Each round front lamp of a delivery vehicle has an opal ring, 106 mm outside, 55 inside and 3 thick, taped to the front of a sheet panel over a 96.6 mm hole. This part fills that hole flush behind the ring, shows through the ring's middle, and holds a round circuit board, 94 mm across with a 40 mm bore, whose two M3 screws lie opposite each other on an 80 mm circle and whose LEDs must light the ring from 8 mm behind. When a board fails, the whole lamp has to come out at the front.

A flat disc of 1.21 mm 5052, 96 mm across, drops into the hole with 0.3 mm to spare all round. The opal ring is stuck to disc and panel alike with double-sided tape and laps the panel by 4.7 mm, so it holds the lamp in place. Cut that tape, and ring, disc and board come out forward together.

Light passes through two curved slots, 10 mm wide, on the same 80 mm circle as the board's screws. Each spans 128° between its end centres. That leaves 11 mm of metal between a slot's end and the nearest screw post, and a 3 mm rim outside. The ring covers both slots, and only the plain middle shows.

The posts are 8 mm standoffs pressed into two 4.2 mm holes, so no screw head stands in the way of the ring. The disc is laser cut and powder coated black, with those holes masked.

CAD program (CadQuery, mm):

```python
"""Lamp carrier. Lies flush in the face and carries the board; with its ring's tape cut, the whole lamp comes out at the front."""

import math
import cadquery as cq

SKIN = 1.21
STANDOFF_HOLE = 4.2
RING_SLOT_R, RING_SLOT_W, RING_SLOT_ARC, LAMP_CARRIER_D = 40, 10, 128, 96  # light slots and board posts lie on one circle

start = math.radians(90 - RING_SLOT_ARC / 2)
c, s = math.cos(start), math.sin(start)
r_in, r_out = RING_SLOT_R - RING_SLOT_W / 2, RING_SLOT_R + RING_SLOT_W / 2
# middle of the slot's round end
tip_x = RING_SLOT_R * c + RING_SLOT_W / 2 * s
tip_y = RING_SLOT_R * s - RING_SLOT_W / 2 * c

slot = (
    cq.Workplane("XY")
    .moveTo(r_out * c, r_out * s)
    .threePointArc((0, r_out), (-r_out * c, r_out * s))
    .threePointArc((-tip_x, tip_y), (-r_in * c, r_in * s))
    .threePointArc((0, r_in), (r_in * c, r_in * s))
    .threePointArc((tip_x, tip_y), (r_out * c, r_out * s))
    .close()
    .extrude(-SKIN)
)

carrier = (
    cq.Workplane("XY")
    .circle(LAMP_CARRIER_D / 2)
    .pushPoints([(RING_SLOT_R, 0), (-RING_SLOT_R, 0)])
    .circle(STANDOFF_HOLE / 2)
    .extrude(-SKIN)
    .cut(slot)
    .cut(slot.rotate((0, 0, 0), (0, 0, 1), 180))
)

result = carrier
```
